A sealed float on a pool cleaner is made of two halves, and this one closes the top. The polypropylene cup below is 51 mm across and ends in a cone at 15° to the axis, 49.6 mm across in the plane where the cap's edge stands at first touch; the cone reaches 2.4 mm above that plane, and the cup's shoulder lies 0.8 mm below it. The cap should add at least 0.4 N of net lift, continue the cup's smooth outline so that nothing catches, and keep water out for years at 3 m depth, in chlorinated or salt water; 20,000 are needed each year.

The cap is half an egg, 51 mm across and 46 mm tall. It displaces 63 cm³, or 0.61 N, and its 2 mm shell weighs about 0.10 N, so it adds 0.5 N.

The cup is polypropylene, which glue hardly holds, so the cap is the same material and is spin welded. A round part can be spun, and no ring seal can age. The inside of its edge is a matching 15° cone, which centres the cap as it turns. It touches 0.8 mm before the shoulder, and that travel becomes melt and closes the seam. The cone runs deep enough for the full lap of 3.2 mm. A 0.7 mm land remains outside it to meet the shoulder.

At 3 m the water presses with 0.03 MPa, which puts about 0.03 × 24.5 / 2 = 0.4 MPa into the wall. The cap draws straight off its core, in a plain mould parted at the seam.

CAD program (OpenSCAD, mm):

```openscad
// Float cap.

$fn = 180;

FLOAT_R = 25.5;
FLOAT_HALF = 46;
FLOAT_WALL = 2;
WELD_TAPER = 15;
WELD_LAP = 2.4;
WELD_LAND = 0.7;

eps = 0.01;

// A point of the taper on which the float's cap is spun until both faces melt.
function weld_cone(z) = [FLOAT_R - WELD_LAND - z * tan(WELD_TAPER), z];

// The section of the float's ovoid.
module egg(inset) {
    scale([FLOAT_R - inset, FLOAT_HALF - inset])
        circle(r = 1);
}

module cap() {
    rotate_extrude()
        difference() {
            intersection() {
                egg(0);
                square([FLOAT_R + 1, FLOAT_HALF + 1]);
            }
            egg(FLOAT_WALL);
            polygon([
                [-eps, -eps],
                weld_cone(-eps),
                weld_cone(3 * WELD_LAP),
                [-eps, 3 * WELD_LAP]
            ]);
        }
}

cap();
```
